A sliding lid covers a spinning wire drum. Its foot, 1.5 mm sheet, stands on a flat steel tray and slides between an outer lip and the piece I want from you, the inner side of the track.

Heights are from the tray's top, lengths from the drum's middle, depths from the lip's inner face. The lip is 20 mm high and runs from -355 to +220. Shut, the lid's foot covers -191.5 to +172; it slides 175 mm either way and lifts out upward. The slot between lip and guide must be 2 mm wide. The hood's end plates start 6 mm in from the lip, and pass over the track at a height of 21 mm. The tray has a notch for the lid's switch, from -21 to +1, which begins 4.75 mm in from the lip.

Someone pulling the knob outward with 50 N, 189 mm up, presses the foot against your piece with about 425 N, close to the tray. Coolant drips here. The tray is steel and is painted after assembly. Sixty a year.

All this piece has to do is stay straight and keep the foot from kicking inward. A plain strip of S235, laser cut and welded to the tray, does that without a fold. It is powder coated together with the tray, so the weld is covered too. Weld it in short runs on the side away from the lip: a bead in the slot would block the foot, and one long seam would bow the strip. Leave out the notch and the places of the hood's end plates, near -191 and +171.

It is 575 mm long and matches the lip from -355 to +220. With the lid fully to the plus side, its foot begins at -16.5, so 236 mm is still held. To the other side 352 mm is held.

The strip is 2.5 mm thick. It starts 2.2 mm from the lip and ends at 4.7 mm, 1.3 mm short of the hood's end plates and just short of the notch. A 3 mm strip would reach 0.45 mm over the notch, into the way of the switch's nut. If the 425 N acts 5 mm up and only 50 mm of strip resists, the stress is 425 x 5 x 6 / (50 x 2.5²) = 41 MPa. The height of 20 mm equals the lip's and passes 1 mm under the hood's ends.

The slot is welded 2.2 mm wide, because the coating takes part of it. Powder is about 0.08 mm thick on each face, so 2.2 - 2 x 0.08 = 2.04 mm is left. The lid is coated too and grows to 1.66 mm, which leaves it (2.04 - 1.66) / 2 = 0.19 mm on each side. Welded 2 mm from the lip, the strip would leave a slot of 1.84 mm, 0.16 mm too narrow, and only 0.09 mm on each side of the lid.

CAD program (build123d, mm):

```python
"""Lid guide.

x runs from the drum's middle. The tray's top is at z = 886 and the lip's inner face at y = -120.25; depths run toward +y.
"""

import math
from build123d import *

SHEET = 1.5  # all covers; bent at an inside radius of one thickness
TRAY_Z = (826, 886)
DRUM_HOOD_Y = 118
DRUM_HOOD_KNEE = (-58, 1038)
LID_TRACK_X, LID_TRACK_H, LID_PLAY, LID_GUIDE_T = (-355, 220), 20, 0.25, 2.5
COAT_ROOM = 0.2  # for the powder on the slot's two faces
X, Y, Z = Vector(1, 0, 0), Vector(0, 1, 0), Vector(0, 0, 1)
WAYS = {"x": X, "y": Y, "z": Z}
VIEWS = {"x": Plane.YZ, "y": Plane.XZ, "z": Plane.XY}  # sketches are (y, z), (x, z) and (x, y)


def span(size, middle=0):
    return middle - size / 2, middle + size / 2


def sketch_plane(axis, at):
    return Plane(WAYS[axis] * at, VIEWS[axis].x_dir, VIEWS[axis].z_dir)


def outline(corners):
    """A face through the corners (u, v); a third number rounds that corner."""
    points, runs = [Vector(*c[:2]) for c in corners], []
    for k, (corner, here) in enumerate(zip(corners, points)):
        if len(corner) == 2 or not corner[2]:
            runs.append((here,))
            continue
        back, ahead = (points[k - 1] - here).normalized(), (points[(k + 1) % len(points)] - here).normalized()
        half = math.radians(back.get_angle(ahead)) / 2
        leg, rise = corner[2] / math.tan(half), corner[2] / math.sin(half) - corner[2]
        runs.append((here + back * leg, here + (back + ahead).normalized() * rise, here + ahead * leg))
    edges = []
    for run, following in zip(runs, runs[1:] + runs[:1]):
        if len(run) == 3:
            edges.append(Edge.make_three_point_arc(*run))
        if (following[0] - run[-1]).length > 1e-6:
            edges.append(Edge.make_line(run[-1], following[0]))
    return Face(Wire(edges))


def pads(axis, centres, size, extent, r=0, mode=Mode.ADD):
    """A pattern of rectangles with corner radius r, extruded along an axis."""
    with BuildSketch(sketch_plane(axis, min(extent))) as section:
        with Locations(*centres):
            (u0, u1), (v0, v1) = span(size[0]), span(size[1])
            add(outline([(u0, v0, r), (u1, v0, r), (u1, v1, r), (u0, v1, r)]))
    extrude(section.sketch, max(extent) - min(extent), WAYS[axis], mode=mode)


def block(x, y, z, mode=Mode.ADD, r=0, axis="z"):
    """A block between limits; r rounds its edges along the axis."""
    limits = {"x": x, "y": y, "z": z}
    extent = limits.pop(axis)
    u, v = limits.values()
    pads(axis, [(sum(u) / 2, sum(v) / 2)], (abs(u[1] - u[0]), abs(v[1] - v[0])), extent, r, mode)


LID_KNEE = Vector(0, -DRUM_HOOD_Y - 2, DRUM_HOOD_KNEE[1] + 1)
LID_GUIDE_Y = (LID_KNEE.Y + SHEET + LID_PLAY + COAT_ROOM, LID_KNEE.Y + SHEET + LID_PLAY + COAT_ROOM + LID_GUIDE_T)

with BuildPart() as guide:
    block(LID_TRACK_X, LID_GUIDE_Y, (TRAY_Z[1], TRAY_Z[1] + LID_TRACK_H))

result = guide.part
```
